Two shafts in a robot's wrist stand 90 mm apart and are linked through an idler between them; this gear sits on each shaft, so 1,200 are needed a year. The idler has 30 teeth of module 1.5, is 45 mm away and runs at 10 to 21 mm from the face of the shaft's last bearing, whose 12 mm inner ring the gear must rest against. The shaft is 12 mm, with a key 4 x 4 x 14 that lies at 6 to 20 mm and a circlip at 21 mm. Round the shaft the case is bored to 24 mm for the first 7 mm, then opens to a 26 mm radius. Peak torque is 14 N m at up to 1,930 rpm, in grease.

One to one needs the same gear on both shafts, and 45 mm to a 30-tooth idler gives it 2 x 45 / 1.5 - 30 = 30 teeth too: 45 mm pitch diameter and 48 mm over the tips, 2 mm clear of the case. With 11 mm of face the teeth carry 14 / 0.0225 = 620 N, about 105 MPa at the root.

The key is longer than the teeth are wide, and the teeth start 10 mm from the bearing. A 20 mm hub of that length solves both: it spans the gap to the inner ring, so no loose spacer is needed, and it gives the key its full length. It passes the 24 mm bore with 2 mm all round. The key's side carries 14 / 0.006 = 2,330 N on about 10 x 1.5 mm, or 156 MPa.

I turn the blank in 16MnCr5, hob it, broach the keyway through, case-harden it and grind the bore. The teeth are thinned for 0.06 mm of play in the mesh, since the flanks stay as cut.

CAD program (CadQuery, mm):

```python
"""Head gear. The teeth start at z = 0; the hub's end, which rests on the bearing's inner ring, is at z = -10."""

import math
import cadquery as cq

LEAD = 0.3  # lead-in chamfer
KEY_W = 4
HEAD_MODULE = 1.5
HEAD_TEETH = 30
HEAD_GEAR_W = 11
BACKLASH = 0.04
HUB_D, HUB_L = 20, 10
BORE = 12
KEYWAY_TOP = BORE / 2 + 1.8  # DIN 6885
HEAD_TIP = HEAD_MODULE * (HEAD_TEETH + 2)


def polar(radius, angle):
    return radius * math.cos(angle), radius * math.sin(angle)


def half_tooth(teeth, module, radius):
    """Half the angle that an involute tooth of 20 degrees fills at that radius."""
    pitch_r, pressure = module * teeth / 2, math.radians(20)
    roll = math.acos(min(1, pitch_r * math.cos(pressure) / radius))
    return (math.pi - BACKLASH) * module / (4 * pitch_r) + math.tan(pressure) - pressure - math.tan(roll) + roll


def tooth_gaps(teeth, module, width):
    """The gaps between spur teeth, the first tooth centred on +x."""
    pitch_r = module * teeth / 2
    root, tip = pitch_r - 1.25 * module, pitch_r + 1.05 * module
    low = pitch_r * math.cos(math.radians(20))
    middle = (low + tip) / 2

    def flank(radius, way):
        return polar(radius, way * (math.pi / teeth - half_tooth(teeth, module, radius)))

    gap = (
        cq.Workplane("XY")
        .moveTo(*flank(root, -1))
        .lineTo(*flank(low, -1))
        .threePointArc(flank(middle, -1), flank(tip, -1))
        .threePointArc((tip + module, 0), flank(tip, 1))
        .threePointArc(flank(middle, 1), flank(low, 1))
        .lineTo(*flank(root, 1))
        .close()
        .extrude(width)
        .val()
    )
    return cq.Workplane("XY").polarArray(0, 180 / teeth, 360, teeth).eachpoint(lambda loc: gap.moved(loc))


hub_r, tip_r, bore_r = HUB_D / 2, HEAD_TIP / 2, BORE / 2
blank = (
    cq.Workplane("XZ")
    .polyline([
        (bore_r + LEAD, -HUB_L),
        (hub_r - LEAD, -HUB_L),
        (hub_r, -HUB_L + LEAD),
        (hub_r, 0),
        (tip_r - LEAD, 0),
        (tip_r, LEAD),
        (tip_r, HEAD_GEAR_W - LEAD),
        (tip_r - LEAD, HEAD_GEAR_W),
        (bore_r + LEAD, HEAD_GEAR_W),
        (bore_r, HEAD_GEAR_W - LEAD),
        (bore_r, -HUB_L + LEAD),
    ])
    .close()
    .revolve(360, (0, 0, 0), (0, 1, 0))
)

keyway = (
    cq.Workplane("XY", origin=(0, 0, -HUB_L))
    .box(KEYWAY_TOP, KEY_W, HUB_L + HEAD_GEAR_W, centered=(False, True, False))
)

result = blank.cut(tooth_gaps(HEAD_TEETH, HEAD_MODULE, HEAD_GEAR_W)).cut(keyway)
```
